Two flat plates, each 1.5 mm thick, make up the centre of a small folding drone. We need the piece that keeps them parallel, with 22 mm between their inner faces, at eight points. Each plate has a 2.7 mm hole at each point, and the two holes are in line.

When a motor pulls at full thrust, the plates are pushed apart or together with up to about 170 N. Assume that one piece takes all of it. The rotors shake the frame at up to 9,000 rpm. The owner takes the upper plate off for repairs with a hex key, and the piece should be easy to hold meanwhile. Every gram counts. We need 16,000 a year.

A 2.7 mm hole suits an M2.5 screw, so the pillar is tapped M2.5 at both ends and its length of 22 mm sets the gap. It is turned from 5 mm hexagon bar in aluminium 6061-T6, which runs through a bar lathe quickly at 16,000 a year.

About 4 mm of hexagon stays at each end, so a spanner can hold the pillar while its screw is driven. Between the hexagons the lathe takes it down to a 4.2 mm waist, which saves weight.

The threads are 5.3 mm deep and run just into the waist. There the section is weakest: a 4.2 mm circle less a 2.5 mm thread leaves 8.9 mm². At 170 N that is 19 MPa, far below the alloy's yield of about 270 MPa. The ends are chamfered so that no burr holds a plate off its seat.

Nothing in the pillar itself stops the rotors from shaking its screws loose. Both screws therefore need a low-strength thread lock, which a hex key can still undo, and fresh thread lock whenever they are refitted.

The part in CadQuery (millimetres):

```python
"""Pillar."""

import math

import cadquery as cq

THREAD = 2.5
PITCH = 0.45
TAP_DEPTH, DRILL_DEPTH = 5.3, 6.1
GAP = 22
PILLAR_AF, PILLAR_WAIST, PILLAR_HEX = 5, 4.2, 4


def tapped_hole(deeper=0):
    """A blind M2.5 hole from z = 0 down: the thread, then the rest of the tap drill with its point."""
    core, tap, drill = (THREAD - PITCH) / 2, TAP_DEPTH + deeper, DRILL_DEPTH + deeper
    return (
        cq.Workplane("XZ")
        .polyline([(0, 0), (0, -drill - 0.6 * core), (core, -drill), (core, -tap), (THREAD / 2, -tap), (THREAD / 2, 0)])
        .close()
        .revolve(360, (0, 0), (0, 1))
    )


def pillar_profile(length):
    """What the lathe leaves of a hexagon bar, as (radius, z): chamfered ends and a waist."""
    flat, clear, waist = PILLAR_AF / 2, PILLAR_AF * 0.6, PILLAR_WAIST / 2
    half = [(flat - 0.1, 0), (clear, clear - flat + 0.1), (clear, PILLAR_HEX - clear + flat), (waist, PILLAR_HEX + flat - waist)]
    return half + [(r, length - z) for r, z in reversed(half)]


length = GAP

turned = (
    cq.Workplane("XZ")
    .polyline([(0, 0), *pillar_profile(length), (0, length)])
    .close()
    .revolve(360, (0, 0), (0, 1))
)

pillar = (
    cq.Workplane("XY")
    .polygon(6, PILLAR_AF / math.cos(math.pi / 6))
    .extrude(length)
    .intersect(turned)
    .cut(tapped_hole().translate((0, 0, length)))
    .cut(tapped_hole().rotate((0, 0, 0), (1, 0, 0), 180))
)

result = pillar
```
